A circuit breaker sits behind a control panel with its nose through an opening, and this part keeps its shoulders against the panel's back when someone presses the toggle with up to 50 N. The breaker's body is 36 mm wide, 80 mm high and reaches 50 mm back from the panel, with square corners, and M3 screws come through the panel 31 mm to each side of its middle. Sixty are needed a year, and the breaker has to be replaceable from behind.

Pressing the toggle pushes the breaker backward, so something must pass behind it and return to the panel on both sides. One strip of 1.52 mm mild steel, 20 mm wide, does this with four bends in the shape of a hat. It is laser-cut, bent and zinc-plated.

The hat is 50 mm deep inside, the same as the breaker, so the body is held, nominally without play, once the feet lie on the panel. Its sides stand 1.7 mm clear of the body. The inside bend radius is 1.5 mm, so the breaker's square corners do not ride up on the bends.

Each foot has one 3.4 mm hole, 31 mm from the middle, and two screws free the breaker.

Even with the 50 N at mid-span, the back sees 50 x 41 / 4 / 7.7 = 67 N/mm², far below the steel's 235.

CAD program (CadQuery, mm):

```python
"""Breaker strap. Holds a breaker's shoulders against the back of its panel."""

import cadquery as cq

SIDES = (-1, 1)
GA16 = 1.52
CLEAR = {3: 3.4, 4: 4.5, 5: 5.5, 6: 6.6, 8: 8.5}
BREAKER_W = 36
BREAKER_DEPTH = 50
STRAP_SCREW = 31
STRAP_W = 20


def mirrored(half):
    """A closed outline from its right half."""
    return [*half, *[(-u, v) for u, v in reversed(half) if u]]


INNER_X = BREAKER_W / 2 + 2.5 - GA16 / 2
OUTER_X = INNER_X + GA16
STRAP_FOLD = mirrored([
    (INNER_X, -BREAKER_DEPTH),
    (INNER_X, 0),
    (STRAP_SCREW + 6, 0),
    (STRAP_SCREW + 6, -GA16),
    (OUTER_X, -GA16),
    (OUTER_X, -BREAKER_DEPTH - GA16),
])

# the inside radius of each bend is one thickness
BENDS = [
    (INNER_X, -BREAKER_DEPTH, GA16),
    (OUTER_X, -BREAKER_DEPTH - GA16, 2 * GA16),
    (OUTER_X, -GA16, GA16),
    (INNER_X, 0, 2 * GA16),
]

strap = cq.Workplane("XY").polyline(STRAP_FOLD).close().extrude(STRAP_W)
for x, y, radius in BENDS:
    for s in SIDES:
        corner = cq.selectors.NearestToPointSelector((s * x, y, STRAP_W / 2))
        strap = strap.edges("|Z").edges(corner).fillet(radius)

screw_holes = (
    cq.Workplane("XZ", origin=(0, 0, STRAP_W / 2))
    .pushPoints([(s * STRAP_SCREW, 0) for s in SIDES])
    .circle(CLEAR[3] / 2)
    .extrude(GA16)
)

result = strap.cut(screw_holes)
```
